- Hides a wall screw in the mounting ear of a sensor. An installer presses it in by thumb; a technician prises it out with a screwdriver and uses it again.
- Datum: centre of the pocket's mouth, in the ear's front face, mm.
- Pocket: round-ended slot 13 x 8.7, 3.6 deep, walls closing by 0.6° towards the floor.
- Screw: pan head 5.6 across and 2.4 high, standing on the pocket's floor. It may sit 0.55 off centre across the slot's width and 0.15 along its length.
- It should look flush at its long edges.
- Indoors and in plant rooms, -20 to 60 °C, splashed and wiped.
- Two per unit, 60,000 a year.

A cap that is pushed in and levered out many times should be soft, so this one is pressed in silicone. A hard plastic cap would need snap hooks, and there is little room for them beside the screw's head.

The head sets the hollow. Off centre it reaches 2.8 + 0.55 = 3.35 mm to the side, so the hollow is 7 mm wide and clears it by 0.15 mm. It is 2.9 mm deep, 0.5 mm more than the head.

That leaves side walls of only 0.85 mm, too thin to grip well, but ends 2 mm thick. The bead round the middle therefore stands out 0.3 mm at the ends and 0.1 mm at the sides. Its crest is also the mould's parting line, where flash is hidden in the pocket.

The top is a shallow arch of 12 mm radius, 0.9 mm high in the middle and nearly level with the ear at its long edges. A 0.25 mm chamfer leads the cap in.

The part in FreeCAD (millimetres):

```python
"""Ear cap."""

import math

import FreeCAD as App
import Part
from FreeCAD import Vector

CAP_W = 8.7
CAP_L, CAP_CROWN, CAP_CROWN_R = 13, 0.9, 12
CAP_DEPTH, CAP_WALL, CAP_ROOM, CAP_ROOM_L, CAP_LEAD = 3.6, 0.85, 2.9, 9, 0.25  # the hollow clears the head anywhere in its slot
BEAD_END, BEAD_SIDE, BEAD_H, BEAD_ANGLE = 0.3, 0.1, 1.2, 30  # the bead grips mostly at the cap's thick ends, away from the head


def slot(length, width, z, height):
    """Round-ended block along Y, standing on z."""
    r = width / 2
    y = length / 2 - r
    edges = [
        Part.LineSegment(Vector(r, -y, z), Vector(r, y, z)).toShape(),
        Part.Arc(Vector(r, y, z), Vector(0, y + r, z), Vector(-r, y, z)).toShape(),
        Part.LineSegment(Vector(-r, y, z), Vector(-r, -y, z)).toShape(),
        Part.Arc(Vector(-r, -y, z), Vector(0, -y - r, z), Vector(r, -y, z)).toShape(),
    ]
    return Part.Face(Part.Wire(edges)).extrude(Vector(0, 0, height))


crown = Part.makeCylinder(
    CAP_CROWN_R, 2 * CAP_L, Vector(0, -CAP_L, CAP_CROWN - CAP_CROWN_R), Vector(0, 1, 0)
)

# bead that grips the pocket
bead_r = CAP_W / 2 + BEAD_SIDE
bead_y = CAP_L / 2 + BEAD_END - bead_r
bead_top_r = bead_r - BEAD_H / 2 * math.tan(math.radians(BEAD_ANGLE))
bead_z = -CAP_DEPTH / 2
z0, z1 = bead_z - BEAD_H / 2, bead_z + BEAD_H / 2

middle = Part.Face(Part.makePolygon([
    Vector(-bead_top_r, -bead_y, z0),
    Vector(bead_top_r, -bead_y, z0),
    Vector(bead_r, -bead_y, bead_z),
    Vector(bead_top_r, -bead_y, z1),
    Vector(-bead_top_r, -bead_y, z1),
    Vector(-bead_r, -bead_y, bead_z),
    Vector(-bead_top_r, -bead_y, z0),
])).extrude(Vector(0, 2 * bead_y, 0))

end = Part.Face(Part.makePolygon([
    Vector(0, bead_y, z0),
    Vector(bead_top_r, bead_y, z0),
    Vector(bead_r, bead_y, bead_z),
    Vector(bead_top_r, bead_y, z1),
    Vector(0, bead_y, z1),
    Vector(0, bead_y, z0),
])).revolve(Vector(0, bead_y, 0), Vector(0, 0, 1), 180)
other_end = end.rotated(Vector(0, 0, 0), Vector(0, 0, 1), 180)

bead = middle.multiFuse([end, other_end]).removeSplitter()

room = slot(CAP_ROOM_L, CAP_W - 2 * CAP_WALL, -CAP_DEPTH, CAP_ROOM)

cap = slot(CAP_L, CAP_W, -CAP_DEPTH, CAP_DEPTH + CAP_CROWN + 1)
cap = cap.common(crown).fuse(bead).cut(room).removeSplitter()

bottom = min(cap.Faces, key=lambda f: f.CenterOfMass.z)
cap = cap.makeChamfer(CAP_LEAD, bottom.Edges)

result = cap
Part.show(result)
```
